This sliding rod joins the hip to the thigh of a wearable load frame and sets the thigh's length. Its upper end stands in a socket 9.1 × 16.1 mm and 22 mm deep, with corners of 2.45 mm radius, where two 3 mm cross pins hold it 8 mm from its end and 4 mm either side of its middle. Below, it slides in a guide 9.2 × 16.2 mm and 60 mm long, with free room for 250 mm from the guide's mouth. A hardened 6 mm latch pin, 11 mm inside the mouth, enters the broad face by 4.4 mm.

The length between socket and mouth must set from 9 to 123 mm in 19 mm steps, and the rod must not pull out. The load bends it across its thin way with 41 N·m in walking and 64 N·m at rest, and pushes along it with 540 N. Mud and rain get at it. Make 600 a year.

Socket and guide fix the section at 9 × 16 mm, so strength has to come from the material. At a latch hole the modulus is about 122 mm³, and 64 N·m gives 525 MPa. That is beyond 7075, so the rod is milled from 450 HB wear plate, which yields near 1,200 MPa as sold and needs no heat treatment after milling. Zinc flake protects it with a coat of only 8 µm, which the fits can spare.

Seven holes at 19 mm give the settings. They are slightly oblong, 6.4 × 6.2 mm, so the latch pin drops in easily. The rod is 212 mm long, which leaves 67 mm in the housing at the longest setting. A 3 mm cross hole near the tail takes a pin that catches on the guide's inner end 1 mm beyond it.

To save weight, each edge has a flute 4 mm wide and 3 mm deep, near the neutral axis, and the tail has a window. The corners are chamfered 2.2 mm over the top 22 mm to clear the socket's radii.

The part in CadQuery (millimetres):

```python
"""Thigh rod."""

import cadquery as cq

SOCKET_DEPTH = 22
SOCKET_PINS = (4, 8)
ROD, ROD_EDGE, ROD_BREAK, ROD_OUT, ROD_HOLE, ROD_FIRST, ROD_PITCH = (9, 16), 2.2, 0.5, 85, (6.4, 6.2), 20, 19
LONGER, OVERLAP, OVERTRAVEL = 2 * ROD_PITCH, 67, 1  # how much the limb can still grow, and what then stays in its housing
ROD_FLUTE, FLUTE_CUTTER = (4, 3, 2), 20  # along each edge: width, depth, and how far from the socket it starts
ROD_WINDOW = (8, 11, 5)  # lightens the tail: width, and distance from the last hole and from the stop pin
LEAD = 0.5
MOUTH_L = 60
LATCH_Z = -11

ROD_L = SOCKET_DEPTH + ROD_OUT + LONGER + OVERLAP
ROD_STOP = SOCKET_DEPTH + ROD_OUT + LONGER + OVERTRAVEL + MOUTH_L + 1.5


def make_thigh_rod():
    """From z = 0 at its upper end, in the socket, the rod runs down to -z. x is its thin way, across which the load bends it: 41 N m in walking."""
    x, y, deep = ROD[0] / 2, ROD[1] / 2, ROD_EDGE + 1
    rod = cq.Workplane("XY").rect(*ROD).extrude(-ROD_L).edges("|Z").chamfer(ROD_BREAK)

    for s, t in [(-1, 1), (1, 1), (-1, -1), (1, -1)]:  # the corners are relieved for the socket
        relief = (
            cq.Workplane("XY")
            .polyline([(s * (x - deep), t * (y + 1)), (s * (x + 1), t * (y - deep)), (s * (x + 1), t * (y + 1))])
            .close()
            .extrude(-SOCKET_DEPTH)
        )
        runout = cq.Solid.makeCone(
            0, deep + 1, deep + 1,
            pnt=cq.Vector(s * (x - deep), t * (y + 1), -SOCKET_DEPTH),
            dir=cq.Vector(s, 0, 0),
        )
        rod = rod.cut(relief).cut(cq.Workplane(obj=runout))

    for s in (-1, 1):
        lead = (
            cq.Workplane("XZ")
            .polyline([(s * (x - LEAD - 1), 1), (s * (x + 1), 1), (s * (x + 1), -LEAD - 1)])
            .close()
            .extrude(ROD[1], both=True)
        )
        rod = rod.cut(lead)

    last = LATCH_Z - SOCKET_DEPTH - ROD_OUT - LONGER
    holes = (
        cq.Workplane("YZ")
        .pushPoints([(0, z) for z in range(-SOCKET_DEPTH - ROD_FIRST, last - 1, -ROD_PITCH)])
        .rect(*ROD_HOLE)
        .extrude(ROD[0], both=True)
        .edges("|X")
        .fillet(2.5)
    )
    bottom, top = ROD_WINDOW[2] - ROD_STOP, last - ROD_WINDOW[1]
    window = (
        cq.Workplane("YZ")
        .center(0, (bottom + top) / 2)
        .rect(ROD_WINDOW[0], top - bottom)
        .extrude(ROD[0], both=True)
        .edges("|X")
        .fillet(2.5)
    )
    rod = rod.cut(holes).cut(window)

    bottom, top = ROD_FLUTE[2] - ROD_STOP, -SOCKET_DEPTH - ROD_FLUTE[2]
    width = ROD_FLUTE[1] + FLUTE_CUTTER
    flute = cq.Workplane("XY").box(ROD_FLUTE[0], width, top - bottom).edges("|X").fillet(FLUTE_CUTTER / 2)
    for s in (-1, 1):
        rod = rod.cut(flute.translate((0, s * (y - ROD_FLUTE[1] + width / 2), (bottom + top) / 2)))

    socket_pins = (
        cq.Workplane("YZ")
        .pushPoints([(s * SOCKET_PINS[0], -SOCKET_PINS[1]) for s in (-1, 1)])
        .circle(3 / 2)
        .extrude(ROD[0], both=True)
    )
    stop_pin = cq.Workplane("XZ").center(0, -ROD_STOP).circle(3 / 2).extrude(ROD[1], both=True)
    return rod.cut(socket_pins).cut(stop_pin)


result = make_thigh_rod()
```
